When the robot reverses, two infrared range sensors look for stairs. Design the mount that holds and aims both.

Datum: the centre of a window in the 3 mm ABS rear cover, 265 mm above the floor. The window is 44 mm wide and 38 high with 6 mm corners; the skin around it curves and slopes. The mount is glued in from inside and ends flush with the skin. The beams must leave through this one window and meet the floor 416 mm behind it, 194 mm to the left and right.

Each sensor body measures 24 × 21 × 13.5 mm. Sender and receiver together fill 20 × 9 mm at its front, and two 2.2 mm thread-forming screws sit 30 mm apart. Stray light from inside must stay out. One per robot, 120 a year.

Two beams that spread from one small window have to cross in it. The left sensor therefore looks right and the right one left. Geometry sets the aim: 25° to each side and 30° down. The sensors sit 55 mm behind the crossing point, so that their bodies stand side by side.

Each looks through its own rectangular tube, 22 × 12 mm inside with 2.5 mm walls, which clears the optics and keeps out stray light. Two slanted, crossing tubes that end in a curved skin suit powder printing in PA12, which needs no supports; the pod is then painted.

The plug is 0.3 mm smaller than the window all round. Behind it, a 3 mm flange reaches 7 mm past the window for glue. Where the tubes' roofs run out into the sloping skin they would end in a feather edge, so a 3 mm chamfer leaves a 2 mm land. The screws cut into 1.7 mm holes, 6 mm deep.

The model, in build123d:

```python
"""Cliff pod. Bonded into the rear shell, flush with the skin.

The origin is on the floor under the robot's middle, with X to its left, Y to its rear and Z up. The window's centre lies at (0, 186, 265).
"""

import math
from bisect import bisect
from functools import cache
from itertools import accumulate
from build123d import *

UP = (0, 0, 1)
AFT = (0, 1, 0)
LEFT = (1, 0, 0)
CUT, KEEP = Mode.SUBTRACT, Mode.INTERSECT
PILOT = {2.2: 1.7, 2.9: 2.3, 3.5: 2.8}  # for thread-forming screws


def pair(x, y):
    return [(x, y), (-x, y)]


BODY = [(20, 227, 228, 2.5), (55, 226, 227, 2.5), (100, 224, 225, 2.5), (150, 218, 220, 2.5), (200, 208, 211, 2.5), (235, 198, 199, 2.5),
        (290, 177, 174, 2.4), (340, 152, 145, 2.3), (390, 129, 120, 2.3), (440, 118, 104, 2.3), (500, 115, 99, 2.3), (570, 118, 99, 2.3),
        (640, 125, 103, 2.3), (720, 138, 109, 2.4), (790, 151, 113, 2.5), (840, 158, 113, 2.5), (865, 156, 108, 2.5), (890, 146, 98, 2.4),
        (908, 126, 86, 2.3), (920, 96, 71, 2.2), (929, 62, 55, 2.1), (939, 37, 37, 2), (947, 20, 21, 2)]
WALL = 3
DRAFT = 2
CLIFF_SCREWS = pair(15, 0)
HOOD = (22, 12)
HOOD_WALL = 2.5
POD_Y, POD_Z, POD_DIP, POD_SPLAY, POD_BACK, POD_WINDOW = 186, 265, 30, 25, 55, (44, 38, 6)  # two cross in one window, and meet the floor 416 behind it and 194 to each side
POD_BROW = 3  # the chamfer that leaves a 2 mm land where the roofs of the two sight ways run out into the skin


def curve(rows):
    """A smooth curve through rows of numbers that never overshoots them, as a fine table."""
    steps = [stride(a, b) for a, b in zip(rows, rows[1:])]
    rates = [[(v - u) / h for u, v in zip(a, b)] for a, b, h in zip(rows, rows[1:], steps)]
    slopes = [rates[0], *([2 * p * q / (p + q) if p * q > 0 else 0 for p, q in zip(a, b)] for a, b in zip(rates, rates[1:])), rates[-1]]
    table = []
    for k, h in enumerate(steps):
        count = math.ceil(5 * h)
        for t in (i / count for i in range(count)):
            table.append(tuple((1 + 2 * t) * (1 - t) ** 2 * a + t * (1 - t) ** 2 * h * p + t * t * (3 - 2 * t) * b + t * t * (t - 1) * h * q
                               for a, b, p, q in zip(rows[k], rows[k + 1], slopes[k], slopes[k + 1])))
    return table + [rows[-1]]


def stride(a, b):
    return math.hypot(b[0] - a[0], max(abs(v - u) for u, v in zip(a[1:], b[1:])))


def inset(table, wall):
    """The table of the surface one wall further in."""
    along = [r[0] for r in table]
    out = []
    for r in table:
        near = table[bisect(along, r[0] - wall):bisect(along, r[0] + wall)] or [r]
        out.append((r[0], *(min(q[i] - math.sqrt(max(wall ** 2 - (q[0] - r[0]) ** 2, 0)) for q in near) for i in (1, 2)), r[3]))
    return out


def spaced(table, count):
    """So many rows of a table, at even steps."""
    run = [0, *accumulate(stride(a, b) if len(a) > 2 else math.dist(a, b) for a, b in zip(table, table[1:]))]
    spots = [(min(bisect(run, s), len(run) - 1), s) for s in (run[-1] * k / (count - 1) for k in range(count))]
    return [tuple(u + (v - u) * (s - run[i - 1]) / (run[i] - run[i - 1]) for u, v in zip(table[i - 1], table[i])) for i, s in spots]


def between(table, low, high):
    return [row_at(table, low), *(r for r in table if low + 0.01 < r[0] < high - 0.01), row_at(table, high)]


def row_at(table, place):
    i = min(max(bisect([r[0] for r in table], place), 1), len(table) - 1)
    a, b = table[i - 1], table[i]
    return tuple(u + (v - u) * (place - a[0]) / (b[0] - a[0]) for u, v in zip(a, b))


def arch(a, b, n, draft=0, points=17):
    """Half an oval from (a, 0) over (0, b) to (-a, 0), whose sides lean in by the draft."""
    lean, fine = math.tan(math.radians(draft)) * b, []
    for t in (k * math.pi / 400 for k in range(401)):
        rise = round(math.sin(t), 12) ** (2 / n)
        fine.append(((a - lean * rise) * math.copysign(abs(math.cos(t)) ** (2 / n), math.cos(t)), b * rise))
    step = sum(math.dist(p, q) for p, q in zip(fine, fine[1:])) / (points - 1)
    ways = [Vector(-lean, way * b).normalized() * step for way in (1, -1)]
    return Edge.make_spline([Vector(p) for p in spaced(fine, points)], ways, parameters=list(range(points)), scale=False)


def half_oval(a, b, n, draft, past, points=17):
    """An arch whose sides run on past its base line."""
    flare = a + past * math.tan(math.radians(draft))
    ends = [(-a, 0), (-flare, -past), (flare, -past), (a, 0)]
    return Wire([arch(a, b, n, draft, points), *(Edge.make_line(p, q) for p, q in zip(ends, ends[1:]))])


@cache
def body_table(wall=0):
    return inset(curve(BODY), wall)


@cache
def body_skin(wall=0):
    """One half of the body, bulging toward +Y, or the room inside it."""
    rows = spaced(between(body_table(wall), 36, 943 - wall), 64)
    return Solid.make_loft([Pos(0, 0, z) * half_oval(a, b, n, DRAFT, 12 + wall) for z, a, b, n in rows])


ALONG_Y = Plane.XZ  # a sketch's x and y are X and Z; its normal is -Y


def across(y):
    """The upright plane at that Y."""
    return ALONG_Y.offset(-y)


def at(x, y, z, way=UP):
    return Plane((x, y, z), z_dir=way).location


def block(x, y, z, mode=Mode.ADD):
    """A box between pairs of limits; a single number reaches that far to both sides."""
    spans = [sorted(s) if isinstance(s, tuple) else (-s, s) for s in (x, y, z)]
    with Locations(tuple(s[0] for s in spans)):
        Box(*(s[1] - s[0] for s in spans), align=Align.MIN, mode=mode)


def bosses(spots, d, start, end, along="Z", mode=Mode.ADD):
    """Cylinders from start to end along an axis, at spots given by the other two coordinates."""
    middle = (start + end) / 2
    places = {"Z": lambda u, v: at(u, v, middle), "Y": lambda u, v: at(u, middle, v, AFT), "X": lambda u, v: at(middle, u, v, LEFT)}[along]
    with Locations(*(places(*s) for s in spots)):
        Cylinder(d / 2, abs(end - start), mode=mode)


def holes(spots, d, start, end, along="Z"):
    bosses(spots, d, start, end, along, CUT)


def upright(length, height, radius, about, start, end, mode=Mode.ADD):
    """A rounded rectangle in X and Z that runs along Y."""
    with BuildSketch(across(max(start, end))) as outline:
        with Locations(about):
            RectangleRounded(length, height, radius)
    extrude(outline.sketch, abs(end - start), mode=mode)


def aimed(dip, back):
    """The face of a cliff sensor whose beam passes the origin toward +Y, that far behind it."""
    return Rot(-90 - dip, 0, 0) * Pos(0, 0, -back)


POD_SENSORS = [Location((0, POD_Y, POD_Z), side * POD_SPLAY) * aimed(POD_DIP, POD_BACK) for side in (1, -1)]


def hoods(*sensors):
    with Locations(*sensors):
        block(HOOD[0] / 2 + HOOD_WALL, HOOD[1] / 2 + HOOD_WALL, (0, 85))
        bosses(CLIFF_SCREWS, 6, 0, 8)


def sight_ways(*sensors):
    with Locations(*sensors):
        block(HOOD[0] / 2, HOOD[1] / 2, (0, 90), CUT)
        holes(CLIFF_SCREWS, PILOT[2.2], 0, 6)


length, height, radius = POD_WINDOW
with BuildPart() as inside:
    upright(length + 14, height + 14, radius + 7, (0, POD_Z), 150, 210)
    add(body_skin(2 * WALL), mode=CUT)
    hoods(*POD_SENSORS)
    add(body_skin(WALL), mode=KEEP)
with BuildPart() as pod:
    upright(length - 0.6, height - 0.6, radius, (0, POD_Z), 150, 210)
    add(body_skin(), mode=KEEP)
    add(body_skin(1.5 * WALL), mode=CUT)
    add(inside.part)
    sight_ways(*POD_SENSORS)
    mouth = max((face for face in pod.faces() if face.inner_wires()), key=lambda face: face.center().Y).inner_wires()[0]
    chamfer(mouth.edges().sort_by(Axis.Z)[-2:], POD_BROW)

result = pod.part
```
